Needed: the sliding piece of a push-push lid latch, 10,000 a year. It is pushed down by the lid's tongue, grips it, and later lifts it. Datum: slider at rest, z up along its axis, mm.
- Guide: a chute, 8.4 × 4.2 at z −10, widening 0.5° a side to its top at z 35.
- Tongue: head 5 wide, 3 thick, 2.2 high; above it a neck 2.7 wide, 2.4 high. The tongue must be held before the switch trips.
- Switch: a round-nosed plunger from the side, at z −2.65, tip at x 2.55; trips after 0.8, travel 2.1.
- Spring: 4 outside, 3.2 inside, from z −10 to 8 at rest; up to 6 N.
- Catch: a 0.9 wire tip at z 9.6 on the rear face, free to swing 2.6 each way. It must stop the slider at rest against the spring, hold it 5 down, and free it after a second push to under 8.
- Bottom stop: 9 down.
- Housing: the slider's top stands in a slot in the rim, 12 wide and, with y to the rear, from y −2.5 to 2.8 at its narrowest. It must stay below the rim's top at z 41.

It slides, flexes and guides a wire, all without grease, so acetal fits. One moulding does every job.

The 8.3 × 4 mm body runs in the chute. A closed track, 1.6 mm deep, surrounds a heart-shaped island in its rear face. The wire rises on one side, drops into the heart's notch at 5 mm, and leaves on the other side at the next push.

Two jaws, 0.8 mm thick, stand open above the chute. As the body sinks, the chute's mouth bends each in by about 1.2 mm, and they are shut on the neck after 2.8 mm. Bent over 17 mm, the strain is 1.5 × 0.8 × 1.2 / 17² = 0.5%. A post between them takes the tongue's push.

A finger below has a ramp that trips the switch at about 3.1 mm, after the jaws. The 2.8 mm stem guides the spring, and its end is the stop at 9 mm. The gate is at the stem's end, away from sliding faces.

CAD program (FreeCAD, mm):

```python
"""Ejector. The tongue pushes it down by the anvil, and the chute shuts its two jaws on the tongue's neck. The ramp on its finger works the lid switch."""

import FreeCAD as App
import Part
from FreeCAD import Vector

RIM_TOP = 76.5
LATCH_Z = 35.5
EJECTOR_STROKE = 9
EJECTOR_HALF, EJECTOR_T, EJECTOR_HEAD, STEM_D = 4.15, 4, (8, 21), 2.8
JAW_TOP, JAW_T, JAW_OPEN, HOOK_X, HOOK_H = RIM_TOP - 0.5 - LATCH_Z, 0.8, 5.75, 3, 1.6
TONGUE_HEAD = 2.2
TONGUE_PLAY = 0.3
CHUTE_TOP = 35
SPRING_SEAT = -10
TRACK = [(-0.65, -0.5), (0.65, -0.5), (0.65, 1.5), (3, 3.9), (3, 6.2), (1.7, 7.3), (1.7, 9.7), (0.45, 9.7), (0.3, 6.2), (-1.6, 7.8), (-1.6, 9.7), (-2.8, 9.7), (-2.8, 2.1), (-0.65, -0.05)]
HEART = [(-0.9, 2), (1.7, 4.6), (1.7, 5.7), (-0.4, 4.4), (-1.3, 5.2), (-1.3, 2.6)]
CATCH_Z = 9.6
TRACK_FLOOR = 0.4


def slab(x0, x1, y0, y1, z0, z1):
    return Part.makeBox(x1 - x0, y1 - y0, z1 - z0, Vector(x0, y0, z0))


def prism(points, start, end, base_z=0):
    """A profile of (x, z) above base_z, extruded from y = start to y = end."""
    corners = [Vector(px, start, base_z + pz) for px, pz in points]
    face = Part.Face(Part.makePolygon(corners + corners[:1]))
    return face.extrude(Vector(0, end - start, 0))


(low, root), x, y, hook = EJECTOR_HEAD, EJECTOR_HALF, EJECTOR_T / 2, JAW_TOP - HOOK_H
knee = (x + 0.35, CHUTE_TOP + 0.3)
jaw = prism([(x - JAW_T, root), (x, root), knee, (JAW_OPEN, knee[1] + 2.5), (JAW_OPEN, JAW_TOP), (HOOK_X + 0.9, JAW_TOP), (HOOK_X, hook + 0.7), (HOOK_X, hook),
             (HOOK_X + 1.1, hook), (knee[0] - JAW_T, knee[1])], -y, y)

head = slab(-x, x, -y, y, low, root)
neck = slab(-1.8, 1.8, -1.5, 1.5, root, hook - TONGUE_HEAD - TONGUE_PLAY)
ejector = head.multiFuse([jaw, jaw.mirror(Vector(0, 0, 0), Vector(1, 0, 0)), neck])
ejector = ejector.cut(prism(TRACK, TRACK_FLOOR, y, CATCH_Z))

heart = prism(HEART, TRACK_FLOOR, y, CATCH_Z)
stem_z = SPRING_SEAT + EJECTOR_STROKE
stem = Part.makeCylinder(STEM_D / 2, low - stem_z, Vector(0, 0, stem_z))
finger = prism([(2.3, low), (2.3, -0.7), (2.6, -0.7), (x, 2.3), (x, low)], -1.5, 1.5)

result = ejector.multiFuse([heart, stem, finger]).removeSplitter()
Part.show(result)
```
